- Floor, front and back of a desk box that holds five finger motors for a hand exoskeleton.
- Datum: underside of the floor, outside of the front, middle of the width.
- A solid rail, 170 x 30 x 10 mm, lies against the inside of the front, its underside at height 75. It has M3 threads facing forward at x ±16 and ±48, height 80.
- Motors hang from the rail down to height 5. Rail and motors weigh about 1 kg.
- Five 6 mm sheath ferrules leave the rail forward at height 80, at 32 mm pitch, the middle one at x 3.5. Their pull closes within the rail.
- Back: a 37-pole D-sub connector at height 30.
- A separate lid covers the top and both ends.
- Screwed to the desk with M4; dry room; 30 a year.

The rail takes the tendons' pull, so the tray carries only about 1 kg and the tug of its cables. Sheet of 1.2 mm is enough. It is 5052-H32, which bends without cracking at the 2 mm inside radius used here.

Two bends make a U, 170 mm wide, 110 mm deep and 100 mm high. The ends stay open, so the motors and their leads can be reached from both sides until the lid goes on. The floor's top face is 3.8 mm below the motors.

All openings are laser cut in the flat. The front has five 7 mm holes, which clear the ferrules by 0.5 mm all round, and four 3.4 mm holes for the rail's screws. The back has the D-sub cut-out of 59.1 x 11.4 mm and two 3.1 mm holes for its screws. Two 4.5 mm holes in the floor, at x ±70, take the desk screws. Paint finishes the sheet.

CAD program (CadQuery, mm):

```python
"""Actuator tray."""

import cadquery as cq

CLEAR = {1.6: 1.8, 2: 2.4, 2.5: 2.9, 3: 3.4, 4: 4.5, 5: 5.5, 6: 6.6}
DSUB_CUT_H, DSUB_HOLE = 11.4, 3.1
TENDON_D = 0.6
FERRULE_D = 6
BOX_L = 170
BOX_D = 110
BOX_H = 100
BOX_T = 1.2
BOX_BEND = 2
RAIL_Z = 75
RAIL_T = 10
STATION_PITCH = 32
STATIONS = [STATION_PITCH * (k - 2) for k in range(5)]
RAIL_SCREWS = [STATION_PITCH * k for k in (-1.5, -0.5, 0.5, 1.5)]
BOX_DESK_HOLES = [(-70, 75), (70, 75)]
BOX_SOCKET = (59.1, 63.5, 30)
SPOOL_D = 6.35
SPOOL_Z = RAIL_T / 2
SPOOL_SIDE = (SPOOL_D + TENDON_D) / 2

RAIL_MOUTHS = [(x + SPOOL_SIDE, SPOOL_Z) for x in STATIONS]
RAIL_SEATS = [(x, RAIL_T / 2) for x in RAIL_SCREWS]


def channel(width, height, length):
    """A U of sheet, open upward, with its outside at y = 0 and width, and at z = 0."""
    outer = (
        cq.Workplane("XY")
        .box(length, width, height, centered=(True, False, False))
        .edges("|X and <Z")
        .fillet(BOX_BEND + BOX_T)
    )
    inner = (
        cq.Workplane("XY", origin=(0, BOX_T, BOX_T))
        .box(length, width - 2 * BOX_T, height, centered=(True, False, False))
        .edges("|X and <Z")
        .fillet(BOX_BEND)
    )
    return outer.cut(inner)


front = cq.Workplane("XZ", origin=(0, 0, RAIL_Z))
back = cq.Workplane("XZ", origin=(0, BOX_D, BOX_SOCKET[2]))

mouths = front.pushPoints(RAIL_MOUTHS).circle((FERRULE_D + 1) / 2).extrude(-BOX_T)
rail_holes = front.pushPoints(RAIL_SEATS).circle(CLEAR[3] / 2).extrude(-BOX_T)
desk_holes = cq.Workplane("XY").pushPoints(BOX_DESK_HOLES).circle(CLEAR[4] / 2).extrude(BOX_T)

# IEC 60807-3 panel cut-out; its screw holes lie close beside it
dsub_cutout = back.rect(BOX_SOCKET[0], DSUB_CUT_H).extrude(BOX_T).edges("|Y").fillet(3)
dsub_holes = (
    back.pushPoints([(side * BOX_SOCKET[1] / 2, 0) for side in (1, -1)])
    .circle(DSUB_HOLE / 2)
    .extrude(BOX_T)
)

result = (
    channel(BOX_D, BOX_H, BOX_L)
    .cut(mouths)
    .cut(rail_holes)
    .cut(desk_holes)
    .cut(dsub_cutout)
    .cut(dsub_holes)
)
```
